This is the front frame of a robot's screen head, seen at arm's length by patients. 100 a year.

Datum: picture centre, on the frame's front face.
- Display: 326.5 x 253.5 x 16 mm, picture 304 x 228 mm. A bracket behind carries it; the frame only surrounds it, with 1.5 mm of play a side. A foam gasket, 2 mm when squeezed, lies between display and frame; the display's front is 5 mm behind the face.
- Rear cover: outline 365 x 288 mm, corners R16, centre 9 mm below the picture's. It meets the frame 26 mm behind the face. Six 2.9 mm tapping screws come from it at x = ±173, z = -135, -9 and 117.
- A camera unit sits on top, with tapping screws at x = ±72, 12 mm behind the face. Its leads come down 20 to 26 mm behind the face, within x = ±62.
- Hands may pull at the head with 70 N.

Screw posts, a rib and a flared opening in one thin frame call for a moulding, but 100 a year doesn't carry a tool this size. It is printed in PA12 powder, on its side, and painted.

The wall is 3 mm, which with the 2 mm gasket puts the display at its 5 mm. The opening matches the picture and widens by 4 mm toward the viewer, so the edge shades less of the image from the side: its narrowest part stands 3 mm before the display and hides 3 mm at 45°, where a straight edge would hide 5 mm. Behind it a rib 2 mm thick and 8 mm deep surrounds the display at 1.5 mm and keeps it from showing off centre.

Six posts, 23 mm long, stand between rib and side wall with 2.3 mm pilot holes, 12 mm deep. Two more under the top edge take the camera unit. Between them the top wall is cut away over 124 x 6 mm for the leads. The front edges are rounded to 5 mm for hands.

The part in FreeCAD (millimetres):

```python
"""Bezel. The brief's datum, the picture's centre on the front face, lies at (0, -110, 38); y runs away from the viewer, z up."""

import math
import FreeCAD as App
import Part
from FreeCAD import Vector

WALL = 3
EDGE_R = 5
GASKET_GAP = 2
SCREEN, SCREEN_Z, PANEL, PANEL_PLAY = (304, 228), 38, (326.5, 253.5, 16), 1.5  # standard 15 inch XGA outline
HEAD_W, HEAD_Z, HEAD_R, HEAD_Y = 365, (-115, 173), 16, (-110, -84, -64)  # y of the face, the seam and the rear cover's back
HEAD_SCREWS = [(x, z) for x in (-173, 173) for z in (-97, 29, 155)]
POD_SCREWS = (-72, 72)
TAPPING_HOLE = 2.3
UP, BACK = Vector(0, 0, 1), Vector(0, 1, 0)


def upright(points, y):
    return [Vector(x, y, z) for x, z in points]


def block(x, y, z):
    """A box between limits; a single number stands for that much to each side."""
    spans = [sorted(v) if isinstance(v, tuple) else (-v, v) for v in (x, y, z)]
    return Part.makeBox(*(high - low for low, high in spans), Vector(*(low for low, high in spans)))


def drill(points, way, d, depth, sink=0):
    """Holes in a face that looks that way, with a 90 degree countersink of diameter sink."""
    tools = [Part.makeCylinder(d / 2, depth, point, way * -1) for point in points]
    if sink:
        for point in points:
            tools.append(Part.makeCone(sink / 2 + 0.5, d / 2 - 0.2, (sink - d) / 2 + 0.7, point + way * 0.5, way * -1))
    return tools


HEAD_MID, HEAD_H = sum(HEAD_Z) / 2, HEAD_Z[1] - HEAD_Z[0]
PANEL_BACK = HEAD_Y[0] + WALL + GASKET_GAP + PANEL[2]
POD_SCREW_Y = HEAD_Y[0] + 12


def rounded_rectangle(width, height, r, y, z=HEAD_MID):
    """An upright wire, centred on x = 0 and the given z."""
    arcs = []
    for i, (sx, sz) in enumerate(((1, 1), (-1, 1), (-1, -1), (1, -1))):
        centre = Vector(sx * (width / 2 - r), y, z + sz * (height / 2 - r))
        angles = [math.radians(90 * i + a) for a in (0, 45, 90)]
        arcs.append([centre + Vector(r * math.cos(a), 0, r * math.sin(a)) for a in angles])
    edges = []
    for i, arc in enumerate(arcs):
        edges.append(Part.Arc(*arc).toShape())
        edges.append(Part.LineSegment(arc[2], arcs[(i + 1) % 4][0]).toShape())
    return Part.Wire(edges)


face, seam, _ = HEAD_Y
bezel = Part.Face(rounded_rectangle(HEAD_W, HEAD_H, HEAD_R, face)).extrude(Vector(0, seam - face, 0))
bezel = bezel.makeFillet(EDGE_R, [e for e in bezel.Edges if abs(e.CenterOfMass.y - face) < 0.01])
cavity = Part.Face(rounded_rectangle(HEAD_W - 2 * WALL, HEAD_H - 2 * WALL, HEAD_R - WALL, face + WALL))
bezel = bezel.cut(cavity.extrude(Vector(0, seam - face - WALL, 0)))

window = Part.makeLoft(
    [
        rounded_rectangle(SCREEN[0] + grow, SCREEN[1] + grow, 1 + grow / 2, y, SCREEN_Z)
        for y, grow in ((face, 4), (face + WALL - 1, 0), (face + WALL, 0))
    ],
    True,
    True,
)
bezel = bezel.cut(window)

# rib round the panel
rib_x, rib_z = PANEL[0] / 2 + PANEL_PLAY, PANEL[1] / 2 + PANEL_PLAY
rib_y = (face + WALL, face + WALL + 8)
rib = block(rib_x + 2, rib_y, (SCREEN_Z - rib_z - 2, SCREEN_Z + rib_z + 2))
rib = rib.cut(block(rib_x, rib_y, (SCREEN_Z - rib_z, SCREEN_Z + rib_z)))

added = [rib]
for x, z in HEAD_SCREWS:
    added.append(block((x - math.copysign(4, x), math.copysign(HEAD_W / 2 - WALL + 1, x)), (face + WALL, seam), (z - 4, z + 4)))
removed = drill(upright(HEAD_SCREWS, seam), BACK, TAPPING_HOLE, 12, 3.2)
for x in POD_SCREWS:
    added.append(block((x - 5, x + 5), (face + WALL, POD_SCREW_Y + 5), (SCREEN_Z + rib_z, HEAD_Z[1] - 1)))
    removed += drill([Vector(x, POD_SCREW_Y, HEAD_Z[1])], UP, TAPPING_HOLE, 8)
removed.append(block(POD_SCREWS[1] - 10, (PANEL_BACK - 1, seam), (HEAD_Z[1] - WALL, HEAD_Z[1])))  # for the camera leads

bezel = bezel.multiFuse(added).removeSplitter()
for tool in removed:
    bezel = bezel.cut(tool)

result = bezel.removeSplitter()
Part.show(result)
```
